This piece holds a glass syringe on a vertical slide and comes off by hand for a change. Zero is the slide's face, the needle's axis and the underside of the syringe's flange.

The needle's axis is 17 in front of the slide. The barrel is 7.6 across and reaches 70 down. The flange is 13.6 across and 2 thick, and a 7 x 2 O-ring on top, pressed to 1.7, must keep it without play. The slide has 3.1 holes at x ±10.5, 10 up, and magnets 10 across at x 11, height 0, and x -11, 50 down. Each pulls 20 N on a like magnet, 3 thick. A quarter-turn latch keeps the barrel in. It turns on an M3 screw at x -9, 31 down, on a face 10 in front of the slide, and stops against a 3 mm pin 4.5 further left.

The plunger pushes down with 60 N at most. Keep between 70 down, where the raised needle guide ends, and 19 up. Solvent drips; 400 a year.

I mill it from 6061 flat bar and anodise it against drips. The plate is 38 x 79 and 10 thick, which puts the latch on its face. Three ledges stand 9 out from it, and an 8 mm bed for the barrel is cut through them from the front, 6 deep, with a ball-nosed cutter. The bed is open in front, so the syringe goes in from there.

The flange sits between the upper two ledges, 3.7 apart: 2 for the flange and 1.7 for the pressed ring. The plunger's push lands on the 4 mm ledge below.

Two 3 mm dowels stand 2 proud behind and carry that push into the slide. Its lever of 17 tips the top outward with 60 x 17 = 1.0 N m. The magnets, 65 and 15 above the lower edge, hold 20 x 80 = 1.6 N m. The latch's pin is pressed in from behind.

The model, in build123d:

```python
"""Adapter. The needle's axis is on x = 0, the slide's face on y = -38 with the front to -y, and the underside of the syringe's flange on z = 122."""

from build123d import *

LEAD_IN, TIGHT = 0.3, 0.02  # the mouth of a fit; how far under size a press fit is reamed
MAGNET_T = 3
GLUE = 0.1
ADAPTER_MAGNET_D = 10
SLIDE_Y = (-38, -32)
NEEDLE_Y = -55
NEEDLE_L = 51
NEEDLE_TIP = 1
BARREL_D = 7.6
BARREL_L = 70
FLANGE_T = 2
BARREL_Z = NEEDLE_TIP + NEEDLE_L
FLANGE_Z = BARREL_Z + BARREL_L
ADAPTER_W, ADAPTER_Z, ADAPTER_FACE, ADAPTER_LEDGE = 38, (57, 136), -48, -57
FLANGE_RING_GAP = 1.7
ADAPTER_LEDGES = [(57, 64), (FLANGE_Z - 4, FLANGE_Z), (FLANGE_Z + FLANGE_T + FLANGE_RING_GAP, FLANGE_Z + 6)]
ADAPTER_PINS = [(-10.5, 132), (10.5, 132)]
ADAPTER_MAGNETS = [(11, 122), (-11, 72)]
LATCH_AT = (-9, 91)
LATCH_PIN_R = 4.5
WAY = {"+X": (1, 0, 0), "-X": (-1, 0, 0), "+Y": (0, 1, 0), "-Y": (0, -1, 0), "+Z": (0, 0, 1), "-Z": (0, 0, -1)}
HANGING = (Align.CENTER, Align.CENTER, Align.MAX)


def facing(way, point, x_dir=None):
    """A place on a face that looks that way."""
    return Location(Plane(point, x_dir=WAY[x_dir] if x_dir else None, z_dir=WAY[way]))


def on(way, *points):
    return Locations(*[facing(way, p) for p in points])


def both(half):
    return (-half, half)


def block(x, y, z, mode=Mode.ADD):
    with Locations((sum(x) / 2, sum(y) / 2, sum(z) / 2)):
        Box(abs(x[1] - x[0]), abs(y[1] - y[0]), abs(z[1] - z[0]), mode=mode)


def bore(d, depth, lead=0):
    Cylinder(d / 2, depth, align=HANGING, mode=Mode.SUBTRACT)
    if lead:
        Cone(d / 2, d / 2 + lead, lead, align=HANGING, mode=Mode.SUBTRACT)


LATCH_PIN = (LATCH_AT[0] - LATCH_PIN_R, LATCH_AT[1])

(low, high), rear = ADAPTER_Z, SLIDE_Y[0]
with BuildPart() as adapter:
    block(both(ADAPTER_W / 2), (ADAPTER_FACE, rear), ADAPTER_Z)
    for z in ADAPTER_LEDGES:
        block(both(ADAPTER_W / 2), (ADAPTER_LEDGE, ADAPTER_FACE), z)
    with BuildSketch(Plane.XY.offset(low)):  # bed of the barrel
        with Locations((0, NEEDLE_Y - 5)):
            SlotCenterToCenter(10, BARREL_D + 0.4, rotation=90)
    extrude(amount=high - low, mode=Mode.SUBTRACT)
    with on("-Y", (LATCH_AT[0], ADAPTER_FACE, LATCH_AT[1])):
        bore(3, rear - ADAPTER_FACE)
    with on("+Y", *[(x, rear, z) for x, z in (*ADAPTER_PINS, LATCH_PIN)]):  # the dowels stand 2 proud
        bore(3 - TIGHT, rear - ADAPTER_FACE, LEAD_IN)
    with on("+Y", *[(x, rear, z) for x, z in ADAPTER_MAGNETS]):
        bore(ADAPTER_MAGNET_D + GLUE, MAGNET_T)

result = adapter.part
```
